- This conductor joins the left and right halves of a string of small solar cells, past a round bush that stands between them.
- Datum: the bush's centre, y up the panel. The bush's flange is 48 mm across.
- One cell column stands on each side, its middle at x = ±82.5 mm and its upper end at y = 32 mm. Three tabs, 11 mm wide and 0.5 mm thick, reach up from it to y = 33 mm, at the column's middle and 15.9 mm to either side.
- Conductors of other strings lie above, with their lower edge at y = 50 mm, out to x = ±87.5 mm.
- The next cell column outward, with the conductor on its upper end, begins at x = ±110 mm and reaches up to y = 70 mm.
- It carries 0.27 A and lies on insulating film.
- Sunlight and shadow take it from -40 to 70 °C, in vacuum; 120 a year.

The way across is a band between the flange's top at y = 24 mm and the other strings at 50. A straight crossbar from y = 33 to 38 mm touches all six tabs along its lower edge. It passes the flange by 9 mm and the conductors above by 12, so it needs no bend round the bush.

The crossbar is 215 mm long. At each end, outside the other strings, the strip turns up for 32 mm and has a round pad of 8 mm, where it's bonded down. The pad reaches out to x = ±109 mm, 1 mm short of the next cells.

Copper 5 mm wide and 0.5 mm thick carries 0.27 A easily, and lies level with the tabs for welding. Crossbar, uprights and pads are cut from sheet in one piece, then silvered, so the only joints are those to the cells.

The part in build123d (millimetres):

```python
"""Arch link. Joins the two groups of small cells over the lower bush.

The origin is the middle of the panel's left edge, y up; the bush's centre is at (325, -228).
"""

from build123d import *

PANEL_W = 650
CELL_T, CELL_GAP = 0.5, 1
SMALL = (53, 31, 3)
SMALL_COLUMN = [80.5 + (SMALL[0] + CELL_GAP) * k for k in range(4)]
SMALL_ROW = SMALL[1] + CELL_GAP
SMALL_TOP = -164
STRIP_W, PAD_D, PAD_PITCH = 5, 8, 32
BAR = CELL_GAP + STRIP_W / 2  # from a string's end to the middle of its strip
HALF_BAR, HALF_SMALL_BAR = 39, 25
SMALL_BARS = [SMALL_TOP + BAR] + [SMALL_TOP - n * SMALL_ROW + CELL_GAP - BAR for n in (1, 3)]
ARCH_BAR = SMALL_TOP - SMALL_ROW + BAR


def across(spots):
    """The same spots in the other half of a panel."""
    return [(PANEL_W - x, y) for x, y in spots]


def strip(*runs):
    """Silvered copper along square-cornered runs of points; the upright runs are bonded down at round pads."""
    with BuildPart() as piece:
        with BuildSketch():
            for run in runs:
                for (x0, y0), (x1, y1) in zip(run, run[1:]):
                    with Locations(((x0 + x1) / 2, (y0 + y1) / 2)):
                        Rectangle(abs(x1 - x0) + STRIP_W, abs(y1 - y0) + STRIP_W)
                        if pads := round(abs(y1 - y0) / PAD_PITCH):
                            with GridLocations(0, PAD_PITCH, 1, pads):
                                Circle(PAD_D / 2)
        extrude(amount=CELL_T)
    return piece.part


def bar(first, last, y, half=HALF_BAR):
    """A run along the ends of the columns from first to last."""
    return [(first - half + STRIP_W / 2, y), (last + half - STRIP_W / 2, y)]


start = bar(SMALL_COLUMN[3], SMALL_COLUMN[3], ARCH_BAR, HALF_SMALL_BAR)[0]
half = [(start[0], SMALL_BARS[0]), start]

result = strip(half + across(half)[::-1])
```
